- Large gear of a track drive and at the same time the slipping part of its clutch. 400 a year.
- Datum: the pinion's inner end, outward positive.
- Pinion: 17 teeth, module 0.8, from 0 to 8 mm, 19.2 mm from this gear's axis.
- It turns on a 7.97 mm journal when it slips.
- It is squeezed with 750 N between two friction washers, 8 x 16 x 1. The outer washer lies from 8 to 9. Inside the inner one follow a 16 x 1.5 plate and three disc springs, 16 mm across and 3.2 mm high together.
- A motor mount ends at −1. Its edge is 8 mm from this gear's axis.
- The gear goes in through a 27 mm bore.
- It slips at 1.4 N m. Greased, inside a sealed hull.

Centre distance and module fix 31 teeth. They are 26.4 mm over the tips and so pass the 27 mm bore. The tooth force at slip is 1.4 / 0.0124 = 113 N, light work for 8 mm of 42CrMo4. The blank is turned and the teeth are hobbed, with a lead-in at both ends.

The clutch's length is the real problem. On a flat gear the springs would lie beside the motor mount, with a radius of 8 mm where only 8 mm is free. So the inner side has a recess, 18 mm across and 5.5 mm deep, which takes washer, plate and most of the springs. They then begin at −0.2, clear of the mount.

A web of 2.5 mm remains between the washers. The rim round the recess is 2.4 mm thick under the tooth roots.

CAD program (CadQuery, mm):

```python
"""Drive gear."""

import math
import cadquery as cq


def stepped(*steps, start=0.0, bore=False):
    """The (radius, z) corners of a turned outline. A step is diameter, length and the chamfers at its two ends."""
    points, z, way = [], start, 1 if bore else -1
    for d, length, first, last in steps:
        r, end = d / 2, z + length
        points += [(r + way * first, z), (r, z + first)] if first else [(r, z)]
        points += [(r, end - last), (r + way * last, end)] if last else [(r, end)]
        z = end
    return points


MODULE = 0.8
DRIVE_TEETH = 31
BACKLASH = 0.05
TOOTH_EDGE = 0.4
PINION_W = 8
GEAR_W = PINION_W
GEAR_RECESS = (18, 5.5)
JOURNAL_D = 8


def gear_outline(teeth):
    """20 degree involute teeth; the first points along x."""
    pitch, pressure = MODULE * teeth / 2, math.radians(20)
    base, root, tip = pitch * math.cos(pressure), pitch - 1.25 * MODULE, pitch + MODULE
    foot = max(base, root)

    def polar(r, angle):
        return r * math.cos(angle), r * math.sin(angle)

    def flank(k, side, r):
        roll = math.acos(min(base / r, 1))
        half = (math.pi * MODULE / 2 - BACKLASH) / (2 * pitch) + math.tan(pressure) - pressure - math.tan(roll) + roll
        return polar(r, 2 * math.pi * k / teeth + side * half)

    outline = cq.Workplane("XY").moveTo(*flank(0, -1, root))
    for k in range(teeth):
        if foot > root:
            outline = outline.lineTo(*flank(k, -1, foot))
        outline = (
            outline.threePointArc(flank(k, -1, pitch), flank(k, -1, tip))
            .threePointArc(polar(tip, 2 * math.pi * k / teeth), flank(k, 1, tip))
            .threePointArc(flank(k, 1, pitch), flank(k, 1, foot))
        )
        if foot > root:
            outline = outline.lineTo(*flank(k, 1, root))
        outline = outline.threePointArc(polar(root, 2 * math.pi * (k + 0.5) / teeth), flank(k + 1, -1, root))
    return outline.close()


def gear_rim(teeth, width, grow=0.0):
    """A gear's turned outline, with a lead-in at both ends of the teeth."""
    return stepped((MODULE * (teeth + 2) + 2 * grow, width, TOOTH_EDGE + grow, TOOTH_EDGE + grow))


def gear_bore(d, width, recess):
    return stepped((*recess, 0, 0), (d, width - recess[1], 0.3, 0.3), bore=True)


teeth = DRIVE_TEETH
width = GEAR_W
bore = gear_bore(JOURNAL_D, GEAR_W, GEAR_RECESS)

blank = (
    cq.Workplane("XZ")
    .polyline(gear_rim(teeth, width, 0.5) + bore[::-1])
    .close()
    .revolve(360, (0, 0), (0, 1))
)
gear = gear_outline(teeth).extrude(width).intersect(blank)

result = gear
```
